Pupils turn a generator with this crank. It joins the steel shaft to a freely turning knob 63.5 mm off the shaft's axis. Heights start at the face toward the case, which is 0.8 mm away.

- Shaft: 5 mm, entering to 12.5 mm, knurled, with a groove 4 mm across from 9 to 10.5 mm. It arrives bare.
- Knob: its open end runs at 11.5 mm. Inside are a bore 9.6 mm at the mouth, narrowing 1° a side for 19.8 mm, then a 5.8 mm hole through a 2 mm land.
- An M3 x 30 screw, a 7 mm washer beyond the land and a lock nut, 5.5 mm across flats and 4 mm high, keep it on, with some end play.

Loads: 0.85 N m; a leaning hand's 100 N across the knob, 18 mm above its open end, or 50 N toward the case. Indoors. 50,000 a year.

A leaning hand sets the strength. I use PA6 with 30% glass, moulded straight over the shaft: the plastic fills the knurl for torque and the groove against pulling off.

The arm is 7.2 mm deep and tapers from 13.5 to 9 mm in width. It is hollow toward the case, with 1.8 mm walls and 1.2 mm ribs, because a solid arm would sink and cool slowly. Its stress is an estimated 45 MPa. A flange 35 mm across spreads the arm's load into the hub, where a 10 mm boss surrounds the shaft.

The knob runs on a post moulded with the arm, 9.4 mm across at its root. There 100 N at 18 mm gives 23 MPa, allowing for the screw hole. The post is 22.4 mm long and the knob's land ends at 21.8 mm. The screw therefore clamps the post's tip and leaves the knob 0.6 mm of play. A hexagonal pocket under the post holds the nut.

The model, in CadQuery:

```python
"""Crank."""

from math import cos, radians, tan
import cadquery as cq

DRAFT, FULL_DRAFT = 0.6, 1
RUN = 0.2
SLIP = 0.1
END_GAP = 0.15  # beside a face that must not bind
CASE_L = 98
WALL = 2.2
GEAR_X = 66.8
GEAR_HUB_L = 5.8
PIN_X = 69.1
PIN_HOLE = 2.05
SHAFT_D, SHAFT_X, SHAFT_L, CHAMFER = 5, 66.1, 45.2, 0.3  # bright bar h9; the crank is moulded onto it, without play
BEARING_L = 7.6
COLLAR_T = 2.2
SLOT_W = COLLAR_T + SLIP + END_GAP
WASHER_X, WASHER_T = GEAR_X + GEAR_HUB_L, 1
BEARING_XS = [WASHER_X + 2 * WASHER_T + SLIP + BEARING_L / 2, CASE_L - WALL - SLOT_W / 2]
CLIP_X = BEARING_XS[0] + BEARING_L / 2 + SLIP
GROOVE_D = 4
GROOVE_W = 0.75
DRIVE_L = 12.5
ANCHOR_AT, ANCHOR_W = SHAFT_L - 3.5, 1.5  # a groove beyond the knurl keeps the crank on
CRANK_X, THROW = SHAFT_X + SHAFT_L - DRIVE_L, 63.5
FLANGE_R, FLANGE_T, COVE_R, HUB_R, HUB_TAPER, HUB_L = 17.6, 4.3, 10, 10, 4, 17.8
ARM_TOP, ARM_ROOT_W, ARM_TAPER, EYE_D = 11.5, 13.5, 2, 14.5
HUB_EDGE_R = 1.2
ARM_EDGE_R = 0.5
CRANK_WALL, CRANK_RIB, CROSS_RIB_AT, HUB_RIBS, HUB_POCKET_L = 1.8, 1.2, 32, 6, 7  # coring
RECESS_D, HUB_FLOOR, HUB_BOSS_D = 14, 2, 10  # hub
EYE_BOSS_D, EYE_HOLLOW_D, EYE_HOLLOW_L = 9, 11.8, 4.2  # eye
NUT_POCKET = 4.6
PIVOT_D, PIVOT_L, PIVOT_TIP_D, PIVOT_TIP_L = 9.4, 22.4, 5.5, 2.8  # the arm's post, inside the knob
KNOB_SCREW_D = 3
NUT_M3 = (3, 5.5, 2.4)


def drafted(d, z0, z1, grow=False, angle=DRAFT):
    """A round boss or core, d across at z0, that narrows (or grows) by the draft toward z1."""
    high = abs(z1 - z0)
    end_r = d / 2 + high * tan(radians(angle if grow else -angle))
    return cq.Workplane(obj=cq.Solid.makeCone(d / 2, end_r, high, cq.Vector(0, 0, z0), cq.Vector(0, 0, z1 - z0)))


def rod(d, z0, z1):
    return cq.Workplane("XY", origin=(0, 0, z0)).circle(d / 2).extrude(z1 - z0)


def ring_core(inner_d, outer_d, z0, z1):
    """A ring-shaped hollow, open at z0, with draft on both walls."""
    return drafted(outer_d, z0, z1, angle=FULL_DRAFT).cut(drafted(inner_d, z0, z1, grow=True, angle=FULL_DRAFT))


def flared(x0, x1, depth, angle=DRAFT):
    """A rib along x that thickens by the draft from its width at z = 0."""
    foot = CRANK_RIB / 2
    root = foot + depth * tan(radians(angle))
    return (
        cq.Workplane("YZ", origin=(x0, 0, 0))
        .polyline([(-foot, 0), (foot, 0), (root, depth), (-root, depth)])
        .close()
        .extrude(x1 - x0)
    )


def hub_form(inset, length):
    """Flange, cove and boss of the crank's hub, so far inside the outer skin."""
    return (
        cq.Workplane("XZ")
        .moveTo(FLANGE_R - inset, FLANGE_T - inset)
        .radiusArc((HUB_R - inset, ARM_TOP + RUN), COVE_R + inset)
        .lineTo(HUB_R - inset - (length - ARM_TOP) * tan(radians(HUB_TAPER)), length)
        .lineTo(0, length)
        .lineTo(0, 0)
        .lineTo(FLANGE_R - inset + (SLIP if inset else -SLIP), 0)
        .close()
        .revolve(360, (0, 0, 0), (0, 1, 0))
    )


def make_crank_shaft():
    shaft = rod(SHAFT_D, 0, SHAFT_L).edges("<Z").chamfer(CHAMFER)
    for z, width in ((CLIP_X - SHAFT_X, GROOVE_W), (ANCHOR_AT, ANCHOR_W)):
        shaft = shaft.cut(make_ring(GROOVE_D, 2 * SHAFT_D, z, z + width))
    pin_hole = (
        cq.Workplane("XZ", origin=(0, 0, PIN_X - SHAFT_X))
        .circle(PIN_HOLE / 2)
        .extrude(SHAFT_D, both=True)
    )
    return shaft.cut(pin_hole)


def make_ring(bore, d, z0, z1):
    return rod(d, z0, z1).cut(rod(bore, z0, z1))


def arm_plan(inset=0):
    """Corners of the tapered arm, so far inside its outline."""
    x0, x1 = inset, THROW - inset
    y0, y1 = (
        ARM_ROOT_W / 2 - x * tan(radians(ARM_TAPER)) - inset / cos(radians(ARM_TAPER)) for x in (x0, x1)
    )
    return [(x0, y0), (x0, -y0), (x1, -y1), (x1, y1)]


channel_h = ARM_TOP - CRANK_WALL
hub_clearance = drafted(2 * (FLANGE_R + RUN), 0, channel_h, grow=True).rotate((0, 0, 0), (0, 0, 1), 180)
eye_clearance = drafted(EYE_D + 2 * RUN, 0, channel_h, grow=True).translate((THROW, 0, 0))
channel = (
    cq.Workplane("XY")
    .polyline(arm_plan(CRANK_WALL))
    .close()
    .extrude(channel_h, taper=DRAFT)
    .cut(hub_clearance)
    .cut(eye_clearance)
)
hub_pocket = (
    cq.Workplane("XY", origin=(FLANGE_R - CRANK_WALL - 1 - HUB_POCKET_L / 2, 0, 0))
    .rect(HUB_POCKET_L, ARM_ROOT_W - 2 * CRANK_WALL - 1)
    .extrude(channel_h, taper=DRAFT)
)
cross_rib = (
    flared(-ARM_ROOT_W / 2, ARM_ROOT_W / 2, HUB_L)
    .rotate((0, 0, 0), (0, 0, 1), 90)
    .translate((CROSS_RIB_AT, 0, 0))
)

hollow = (
    hub_form(CRANK_WALL, DRIVE_L)
    .union(hub_pocket)
    .union(channel)
    .cut(flared(-FLANGE_R, THROW, HUB_L))
    .cut(cross_rib)
)
for i in range(1, HUB_RIBS // 2):
    hollow = hollow.cut(flared(-FLANGE_R, FLANGE_R, HUB_L).rotate((0, 0, 0), (0, 0, 1), i * 360 / HUB_RIBS))
hollow = hollow.cut(drafted(HUB_BOSS_D, 0, HUB_L, grow=True, angle=FULL_DRAFT))

eye = (
    drafted(EYE_D, FLANGE_T, ARM_TOP, angle=FULL_DRAFT)
    .rotate((0, 0, 0), (0, 0, 1), 180)
    .translate((THROW, 0, 0))
)
above_arm = cq.Workplane("XY", origin=(THROW / 2, 0, ARM_TOP)).rect(2 * THROW, 2 * ARM_ROOT_W).extrude(ARM_TOP)
arm = (
    cq.Workplane("XY", origin=(0, 0, FLANGE_T))
    .polyline(arm_plan())
    .close()
    .extrude(ARM_TOP - FLANGE_T + 1, taper=FULL_DRAFT)
    .cut(above_arm)  # trimmed flush with the eye
    .union(eye)
    .edges(">Z")
    .sort(lambda e: e.Center().x)[1:]  # both long sides, then the eye
    .fillet(ARM_EDGE_R)
)

nut_pocket = (  # pocket for the nut
    cq.Workplane("XY", origin=(THROW, 0, FLANGE_T))
    .polygon(6, (NUT_M3[1] + RUN + SLIP) / cos(radians(30)))
    .extrude(NUT_POCKET, taper=FULL_DRAFT)
)
eye_hollow = ring_core(EYE_BOSS_D, EYE_HOLLOW_D, FLANGE_T, FLANGE_T + EYE_HOLLOW_L)
screw_hole = drafted(KNOB_SCREW_D + RUN, ARM_TOP + PIVOT_L, FLANGE_T, grow=True, angle=FULL_DRAFT)

crank = (
    hub_form(0, HUB_L)
    .edges(">Z")
    .fillet(HUB_EDGE_R)
    .union(arm)
    .union(drafted(PIVOT_D, 0, PIVOT_L - PIVOT_TIP_L, angle=FULL_DRAFT).translate((THROW, 0, ARM_TOP)))
    .union(
        drafted(PIVOT_TIP_D, PIVOT_L - PIVOT_TIP_L, PIVOT_L, angle=FULL_DRAFT).translate((THROW, 0, ARM_TOP))
    )
    .cut(hollow)
    .cut(make_crank_shaft().translate((0, 0, SHAFT_X - CRANK_X)))
    .cut(drafted(RECESS_D, DRIVE_L + HUB_FLOOR, HUB_L, grow=True))
    .cut(nut_pocket)
    .cut(eye_hollow.translate((THROW, 0, 0)))
    .cut(screw_hole.translate((THROW, 0, 0)))
)

result = crank
```
